Two horizontal beams of a loader attachment's back frame need their ends closed and held parallel. They are 140 mm square tubes with 8 mm walls. Taking the beams' front face and the frame's mid-height as datum, they run from 0 to 140 mm back and from 284 to 424 mm above and below. A 70 mm square rail lies on each beam's outer face and runs on past the frame's end, so nothing may stand beyond 424 mm. A carriage moves in front, with its back 20 mm ahead of the beams. A 50 × 100 mm brace meets the inner face, from 90 to 140 mm back and 25 to 125 mm below mid-height.

At one end, the hangers of a 126 kN cylinder join the part's inner face and the upper beam, which is far stiffer along that force and takes most of it. The frame is welded and painted, and works in mud. Sixty are needed a year.

The part ties two tube ends together and covers them, so a flat plate is enough. I cut it by laser from 20 mm S355, which welds readily to the beams.

- **Height:** 848 mm, flush with the beams' outer faces, so that the rails lie flat across its ends.
- **Depth:** 151 mm. It stands 8 mm behind the beams and 3 mm ahead of them, which leaves a ledge for the weld. The front stays 17 mm behind the carriage's back.
- **Vents:** a 20 mm hole at the centre of each tube, 354 mm above and below the middle. Without them the welded tube would trap hot air, which blows through the last bead. Left open, they would let in mud and water, which would stand up to 52 mm deep on the bare steel inside. So each is closed with a push-in plastic plug for a 20 mm bore once the frame is painted. I chose a ribbed plug, which grips the bore; a snap-in one for sheet metal can't catch behind a plate this thick.
- **Corners:** the two at the back are rounded to 20 mm, as they are exposed; the front ones stay square.

Both ends of the frame take the same plate.

CAD program (FreeCAD, mm):

```python
"""Frame side, drawn with x forward and y up from the frame's mid-height; the beams' front face lies at x = -45."""

import FreeCAD as App
import Part
from FreeCAD import Vector

PLATE_20 = 20
RAIL = 70
RAIL_TOP = 494
BEAM = 140
FRAME_FRONT = -45
BEAM_TOP = RAIL_TOP - RAIL
FRAME_BACK = FRAME_FRONT - BEAM

back, front = FRAME_BACK - 8, FRAME_FRONT + 3
vents = [(FRAME_FRONT - BEAM / 2, up * (BEAM_TOP - BEAM / 2), 20) for up in (1, -1)]  # each takes a ribbed plug once the frame is painted

plate = Part.makeBox(front - back, 2 * BEAM_TOP, PLATE_20, Vector(back, -BEAM_TOP, 0))
back_corners = [
    e for e in plate.Edges
    if abs(e.CenterOfMass.x - back) < 0.01 and abs(e.CenterOfMass.z - PLATE_20 / 2) < 0.01
]
plate = plate.makeFillet(20, back_corners)

for x, y, diameter in vents:
    plate = plate.cut(Part.makeCylinder(diameter / 2, PLATE_20 + 2, Vector(x, y, -1)))

result = plate
Part.show(result)
```
